Two stepper motors that drive a robot's jointed arm hang under this plate, the top of the lift, which also roofs the shroud around them. From the midpoint between the shafts, on the motors' mounting face, the 5 mm shafts are 15.5 mm to each side, each with a boss 22 x 2 mm and M2.5 threads on a 23 mm square; the lift's front wall has M3 threads 31 mm to each side, 19 mm in front; the shroud is 71 mm wide and ends 57.5 mm behind; a hose post (M4) stands 26 mm behind, and a grommet with an 8 mm neck 18 mm right and 24 mm behind. The arms' 3 mm stop pins circle at 8 mm radius, 4 mm up, under hubs at 8 mm, and must halt at 114° and 319° (left) and -164° and 74° (right), anticlockwise from the right; motors give 0.12 N m, a hand may push the nozzle up with 10 N, 117 mm in front, ethanol wipes it, and 300 are needed yearly.

The distance between the shafts enters every position the arm takes, so both motor seats are bored in one set-up, 31 mm apart and 22.1 mm wide for the bosses. That asks for milling. Aluminium keeps the lift light, and polished nickel stands the wiping.

At 6 mm the plate stays 2 mm under the hubs. Across the shafts, 72 - 2 x 22.1 = 27.8 mm keeps its full thickness, and a hand at the nozzle bends it with 10 x 117 / (27.8 x 6²/6) = 7 MPa.

The swing stops are arc slots in the top, 5 mm wide and 2.5 mm deep, so the pins run 0.5 mm above their floor. A motor drives its pin against the end with 0.12/0.008 = 15 N. The slots lie over the boss seats, and 1.3 mm remains between them, so neither can go deeper without thinning that floor.

The outline is 72 mm wide with 10 mm rear corners and covers the shroud by 0.5 mm at the sides and rear.

The model, in build123d:

```python
"""Lift plate. The midpoint between the shafts, on the motors' mounting face, is at (0, 38, 0)."""

from math import asin, degrees
from build123d import *

UP = (0, 0, 1)
DOWN = (0, 0, -1)
RIGHT = (1, 0, 0)
REAR = (0, 1, 0)
HANGING = (Align.CENTER, Align.CENTER, Align.MAX)
SIDES = (-1, 1)
CLEAR = {1.6: 1.8, 2: 2.4, 2.5: 2.9, 3: 3.4, 4: 4.5, 5: 5.5}
BEVEL = 0.6  # on polished edges
LIFT_W = 72
LIFT_FRONT = 15
LIFT_REAR = 96
LIFT_R = 10
LIFT_T = 6
SLIDE_Y = 16
SLIDE_SCREWS = (-31, 31)
NEMA11 = 23
POST_AT = (0, 64)
HOSE_HOLE = (18, 62)
SHOULDER_X = 15.5
SHOULDER_Y = 38
SHOULDERS = {side: (side * SHOULDER_X, SHOULDER_Y) for side in SIDES}
STOP_R, STOP_SLOT = 8, 5
SWING = {-1: (114, 319), 1: (-164, 74)}  # where the stop pins of the left (-1) and right (1) arm halt, in degrees


def facing(way, points, level=None):
    """Places on a face that looks that way; the level completes points that are given in the face."""
    axis = [abs(part) for part in way].index(1)
    spots = [point if level is None else (*point[:axis], level, *point[axis:]) for point in points]
    return [Plane(spot, x_dir=REAR if axis == 0 else RIGHT, z_dir=way).location for spot in spots]


def bore(d, depth):
    Cylinder(d / 2, depth, align=HANGING, mode=Mode.SUBTRACT)


def stop_slot(centre, radius, start, end, width, pin):
    """An arc slot whose ends a pin meets at these angles."""
    short = 2 * degrees(asin((width - pin) / 4 / radius))
    with BuildLine(mode=Mode.PRIVATE) as path:
        CenterArc(centre, radius, start + short, end - start - 2 * short)
    SlotArc(path.edge(), width)


def bevel(part, *levels):
    for level in levels:
        chamfer(part.faces().filter_by(Plane.XY).group_by(Axis.Z)[level].sort_by(SortBy.AREA)[-1].outer_wire().edges(), BEVEL)


with BuildPart() as plate:
    with BuildSketch() as plan:
        with Locations((0, (LIFT_FRONT + LIFT_REAR) / 2)):
            Rectangle(LIFT_W, LIFT_REAR - LIFT_FRONT)
        fillet(plan.vertices().group_by(Axis.Y)[-1], LIFT_R)
        fillet(plan.vertices().group_by(Axis.Y)[0], 1)
    extrude(amount=LIFT_T)
    bevel(plate, -1)
    with BuildSketch(Plane.XY.offset(LIFT_T)):
        for side in SIDES:
            stop_slot(SHOULDERS[side], STOP_R, *SWING[side], STOP_SLOT, 3)
    extrude(amount=-2.5, mode=Mode.SUBTRACT)
    with Locations(facing(DOWN, SHOULDERS.values(), 0)):  # NEMA 11
        bore(22.1, 2.2)
        bore(7, LIFT_T)
        with GridLocations(NEMA11, NEMA11, 2, 2):
            bore(CLEAR[2.5], LIFT_T)
    for d, points in ((CLEAR[3], [(x, SLIDE_Y + LIFT_T / 2) for x in SLIDE_SCREWS]), (4, [POST_AT]), (8, [HOSE_HOLE])):
        with Locations(facing(UP, points, LIFT_T)):
            bore(d, LIFT_T)

result = plate.part
```
